This shaft turns the rudder of a small uncrewed boat. It runs in a fixed tube 190 mm long, whose foot is the datum: plain bushes for a 15 mm shaft fill the lowest 18 mm, with a flange that reaches 2 mm below the foot, and the stretch from 159 to 177 mm, with 15 mm lip seals above them up to 189 mm. A tiller 7.94 mm thick sits at 192.6 mm, must not slip round, and carries the rudder's weight. An M8 nut holds it down through a washer 21 mm wide and 4 mm thick. The blade starts 3 mm below the foot and is 210 mm tall. At full speed and full lock, in the propeller's wash, it pushes sideways with up to 150 N at its middle, and the steering servo can apply 6 N·m. Everything below the seals stands in sea water for six months; 100 are made a year.

Bushes and seals ask for 15 mm, so the question is whether that is strong enough. The blade's 150 N acts 106 mm below the lower bush: 16 N·m on a section of 326 mm³, or 49 MPa. The servo's torque adds 9 MPa in shear. Stainless 316 carries both easily. It resists open sea water, but can pit where the water stands still, as under the bushes and seals. So the stock is taken out after each six months, and replaced if its running surface is pitted.

The stock is ground to 14.92 mm, which gives the bushes running clearance and the seals a smooth track. It reaches 125 mm below the tube, more than half-way down the blade. Two 4 mm cross holes there take pins, so the torque doesn't rest on glue alone.

At the top, two flats 11 mm apart drive the tiller, and their lower ends form its seat. The M8 end starts 0.5 mm below the tiller's upper face, so a nut clamps the tiller and not the stock's shoulder. The ends are turned, the upper one to 14.8 mm, so that the grinding wheel stays clear of the flats. Then the flats are milled, the running surface is ground, and the edges of the flats are rounded and polished last.

Left sharp, the edges of the flats and of their lower ends, which stand out by 1.96 mm, would cut the seals' lips as the stock is pushed up through them. So these edges are rounded by 0.3 mm, which leaves the tiller a seat 1.66 mm wide. At each fitting a thin sleeve is also put into the seals from above, and stays there until the flats are through.

CAD program (build123d, mm):

```python
"""Rudder stock."""

from build123d import *

RUNNING = 0.08
ARM_T = 7.94
RUDDER_TUBE_L = 190
STOCK_D = 15
STOCK_FOOT, STOCK_SHOULDER, STOCK_FLATS, STOCK_PINS = -125, RUDDER_TUBE_L + 2.6, 11, (-75, -110)
DOWN = (Align.CENTER, Align.CENTER, Align.MAX)


def at(x, y, z, way=(0, 0, 1)):
    return Plane((x, y, z), z_dir=way).location


def bore(d, depth):
    Cylinder(d / 2, depth, align=DOWN, mode=Mode.SUBTRACT)


def half_section(corners):
    """The half section of a turned piece from its corners: diameter, z, and a chamfer or, if negative, a radius."""
    with BuildSketch() as half:
        Polygon(*[(c[0] / 2, c[1]) for c in corners], align=None)
        for d, z, edge in (c for c in corners if len(c) == 3):
            corner = half.vertices().sort_by_distance((d / 2, z, 0))[0]
            chamfer(corner, edge) if edge > 0 else fillet(corner, -edge)
    return half.sketch


def spin(corners):
    revolve(Plane.XZ * half_section(corners), Axis.Z)


def cross_holes(d, *heights):
    with Locations(*[at(30, 0, z, (1, 0, 0)) for z in heights]):
        bore(d, 60)


STOCK_NECK = STOCK_SHOULDER + ARM_T - 0.5
STOCK_END = STOCK_NECK + 16
EDGE_R, DRIVE_D = 0.3, 14.8  # the seals' lips slide over the edges of the end that drives the tiller
RUDDER_STOCK = [(0, STOCK_FOOT), (STOCK_D - RUNNING, STOCK_FOOT, 0.8), (STOCK_D - RUNNING, STOCK_SHOULDER, -EDGE_R), (8, STOCK_SHOULDER), (8, STOCK_END, 0.8), (0, STOCK_END)]
DRIVE_TOP = [(0, 0), (DRIVE_D + 2, 0), (DRIVE_D + 2, STOCK_NECK, 1.8), (0, STOCK_NECK)]  # trims that end, and chamfers it by 0.8

with BuildPart() as drive:
    with BuildSketch(Plane.XY.offset(STOCK_SHOULDER - 1)) as flats:
        Circle(DRIVE_D / 2)
        Rectangle(20, STOCK_FLATS, mode=Mode.INTERSECT)
        fillet([v for v in flats.vertices() if abs(v.Y) > 1], EDGE_R)
    extrude(amount=20, dir=(0, 0, 1))
    revolve(Plane.XZ * half_section(DRIVE_TOP), Axis.Z, mode=Mode.INTERSECT)

with BuildPart() as stock:
    spin(RUDDER_STOCK)
    add(drive.part)
    cross_holes(4, *STOCK_PINS)

result = stock.part
```
